- Half of a low frame that keeps a chiller's control head off the hot plate over its bath. This half closes the right side and the rear.
- Datum: pump axis on the plate's top; y to the rear.
- The head's floor lies 15 mm above the plate.
- The other half closes the left side (outer face x = -80, inner -78.8, up to y = 107) and the front (y = -69), where it ends at x = 78.8. The halves are welded together and to the plate.
- Two 9.52 mm pipes leave to the rear at x = ±22, height 7.5. They are lowered in from above, already carrying fittings with 13 mm necks, which are welded to the rear face at y = 107.
- A fan blows air down into the frame; it must escape sideways.
- A separate stay takes the hoses' pull.
- Plate up to 130 °C, with vapour. 3,000 a year.

The frame must stand heat and vapour and be welded to a stainless plate, so it is stainless 304. A 1.2 mm strip, 15 mm high, is laser-cut and folded once to make the side and the rear.

The side runs from y = -69 to 107 and the rear reaches x = -78.8. Each free end therefore meets the inner face or the end of the other half, and the corners close without overlapping.

Twelve slots of 17.5 x 3 mm in the side let the fan's air out: 630 mm² in two rows. The lowest 5.3 mm of the side is left whole along the weld; under the rear's notches 2.5 mm is left.

The pipes come down from above with their fittings on, so the rear has two notches open at the top, 10 mm wide and rounded below. The 13 mm necks cover the notches' width and give an edge to weld.

CAD program (FreeCAD, mm):

```python
"""Rear riser."""

import FreeCAD as App
import Part
from FreeCAD import Vector

FRAME_T = 1.2
EDGE_BREAK = 0.25  # on the cut edges of sheets that are too large to tumble
RISER_W, RISER_FRONT, RISER_REAR, RISER_H = 160, -69, 107, 15
SLOT, SLOT_PITCH, SLOT_Y = (17.5, 3), 22.8, 23
PIPE_X, PIPE_R = 22, 5
SIDES = (-1, 1)


def folded(corners, t, width):
    """A strip of sheet, bent square round an outside corner, the middle one of three that run anticlockwise."""
    start, corner, end = corners
    u, v = (start - corner).normalize(), (end - corner).normalize()
    r = 2 * t
    centre = corner + (u + v) * r
    middle = (u + v).normalize()

    outer = [centre - v * r, centre - middle * r, centre - u * r]
    inner = [centre - u * (r - t), centre - middle * (r - t), centre - v * (r - t)]
    profile = Part.Wire([
        Part.LineSegment(start, outer[0]).toShape(),
        Part.Arc(*outer).toShape(),
        Part.LineSegment(outer[2], end).toShape(),
        Part.LineSegment(end, end + u * t).toShape(),
        Part.LineSegment(end + u * t, inner[0]).toShape(),
        Part.Arc(*inner).toShape(),
        Part.LineSegment(inner[2], start + v * t).toShape(),
        Part.LineSegment(start + v * t, start).toShape(),
    ])
    return Part.Face(profile).extrude(Vector(0, 0, width))


def broken(sheet, t, size):
    """The sheet with its cut edges broken, but for the ends of narrow slots."""
    skins = [f for f in sheet.Faces if 2 * f.Area / f.OuterWire.Length > 1.1 * t]
    edges = [e for f in skins for e in f.Edges if e.Length > 4 * t]
    # an edge shared by two skins is only where a bend begins
    cut = [e for e in edges if sum(e.isSame(other) for other in edges) == 1]
    return sheet.makeChamfer(size, cut)


def riser_angle(side, end, far_end):
    """Half of the vented frame that lifts the head off the hot plate: one side and one end."""
    x = side * RISER_W / 2
    angle = folded([Vector(x, far_end, 0), Vector(x, end, 0), Vector(side * FRAME_T - x, end, 0)], FRAME_T, RISER_H)
    length, height = SLOT
    slots = []
    for z, count in ((6.8, 7), (11.6, 5)):
        for i in range(count):
            y = SLOT_Y + (i - (count - 1) / 2) * SLOT_PITCH
            corner = Vector(x - 2 * FRAME_T, y - length / 2, z - height / 2)
            slots.append(Part.makeBox(4 * FRAME_T, length, height, corner))
    return angle.cut(slots)


riser = riser_angle(1, RISER_REAR, RISER_FRONT)

# the pipes drop in from above
y, z, top = RISER_REAR - 2 * FRAME_T, RISER_H / 2, 2 * RISER_H
for s in SIDES:
    x = s * PIPE_X
    left, right = Vector(x - PIPE_R, y, z), Vector(x + PIPE_R, y, z)
    notch = Part.Wire([
        Part.Arc(left, Vector(x, y, z - PIPE_R), right).toShape(),
        Part.LineSegment(right, Vector(x + PIPE_R, y, top)).toShape(),
        Part.LineSegment(Vector(x + PIPE_R, y, top), Vector(x - PIPE_R, y, top)).toShape(),
        Part.LineSegment(Vector(x - PIPE_R, y, top), left).toShape(),
    ])
    riser = riser.cut(Part.Face(notch).extrude(Vector(0, 4 * FRAME_T, 0)))

result = broken(riser, FRAME_T, EDGE_BREAK)
Part.show(result)
```
